A car's roof lamp has a bright trough behind a clear cover. This piece takes the light of one LED and sends it down to the left seat.

Datum: LED axis, on the trough's floor. The cabin is below.

- Turn the beam 15 to 25° to the left.
- The LED's board lies 16.1 mm above the floor. Light comes through a 4.4 mm hole in the 1.6 mm floor and a passage 4.9 mm wide above it.
- A second hole, 2.1 mm, lies 17.5 mm forward, for alignment.
- The trough is chromed PC-ABS.
- Room on the floor: 11.5 mm left, 14 mm right, 21 mm forward; 13 mm down to the cover.
- Behind the axis stands a curved rim. Its inner radius is 13.4 mm about a point 8.6 mm forward, and it ends 10 mm to each side.
- It must stay fixed for the car's life, with no visible fastener, beside lamps under an 85 °C roof.
- 150,000 a year.

Clear PC stands the heat and can be moulded with pipe, lens and prism in one polished piece.

The light pipe rises 14.8 mm from the back, which leaves 1.3 mm to the board. It tapers from 4.2 to 3.2 mm, so it draws from the mould and finds its hole. A 2 mm peg, 17.5 mm forward, stops the piece from turning.

The lens is a half ball of 4 mm radius, set 1.8 mm to the left of the pipe. A ray down the axis meets it at asin(1.8/4) = 27° and leaves at 46°, so it turns about 19° toward the seat. The plate round the lens has 4 mm corners, which clear the curved rim.

The forward prism is 6.5 mm deep and cored from below, since a solid block would sink and cool slowly. Two 90° ridges on the back, 0.4 mm high, melt first under ultrasonic welding. The joint then lies behind the optic, where the floor is left unplated.

The part in CadQuery (millimetres):

```python
"""Left reading optic."""

import cadquery as cq

THIN = 1.6
PEG = 2
REFLECTOR_Z = 18.5
OPTIC_W, OPTIC_L, OPTIC_H, WING_W = 11.5, 19.5, 6.5, 22
READING_LENS = (8, 1.8, 1.5)  # diameter, outward offset and drop: it turns the beam about 20 degrees to its own seat
PIPE_D = 4.2
PIPE_TIP = 3.2
PIPE_Z = 31.7
OPTIC_PEG_Y = 17.5
WELD_X, WELD_Y, WELD_H = 4.3, (3, 18), 0.4  # two ridges of 90 degrees start the ultrasonic weld, and melt into the trough's floor
TROUGH_Z = REFLECTOR_Z - THIN


def block(x0, x1, y0, y1, r, depth, draft):
    """A rounded rectangle, extruded down from z = 0; it narrows by the draft."""
    outline = cq.Sketch().rect(x1 - x0, y1 - y0).vertices().fillet(r)
    return (
        cq.Workplane("XY", origin=((x0 + x1) / 2, (y0 + y1) / 2, 0))
        .placeSketch(outline)
        .extrude(-depth, taper=draft)
    )


d, offset, drop = READING_LENS

# prism
optic = block(-OPTIC_W / 2, OPTIC_W / 2, 6, OPTIC_L, 1, OPTIC_H, 2).faces("<Z").edges().chamfer(0.7)
pocket_y = (8.8, OPTIC_L - 3.5)
pocket = (
    cq.Workplane("XY", origin=(0, sum(pocket_y) / 2, -OPTIC_H))
    .rect(2 * 2.8, pocket_y[1] - pocket_y[0])
    .extrude(OPTIC_H - 2, taper=4)
)
optic = optic.cut(pocket)

# wings
optic = optic.union(block(-WING_W / 2, WING_W / 2, 1.5, 8, 1.5, 3.5, 10))

# lens
optic = optic.union(block(-max(5, offset + d / 2 + 0.4), 5, -4.4, 7, d / 2, drop + 1.3, 2))
optic = optic.union(cq.Workplane("XY", origin=(-offset, 0, -drop)).sphere(d / 2, angle1=-90, angle2=0))

# light pipe
pipe = cq.Solid.makeCone(PIPE_D / 2, PIPE_TIP / 2, PIPE_Z - TROUGH_Z)
optic = optic.union(cq.Workplane(obj=pipe))

optic = optic.union(cq.Workplane("XY", origin=(0, OPTIC_PEG_Y, 0)).circle(PEG / 2).extrude(THIN))

# energy directors
for x in (-WELD_X, WELD_X):
    ridge = (
        cq.Workplane("XZ", origin=(x, WELD_Y[0], 0))
        .polyline([(-WELD_H, 0), (WELD_H, 0), (0, WELD_H)])
        .close()
        .extrude(-(WELD_Y[1] - WELD_Y[0]))
    )
    optic = optic.union(ridge)

result = optic
```
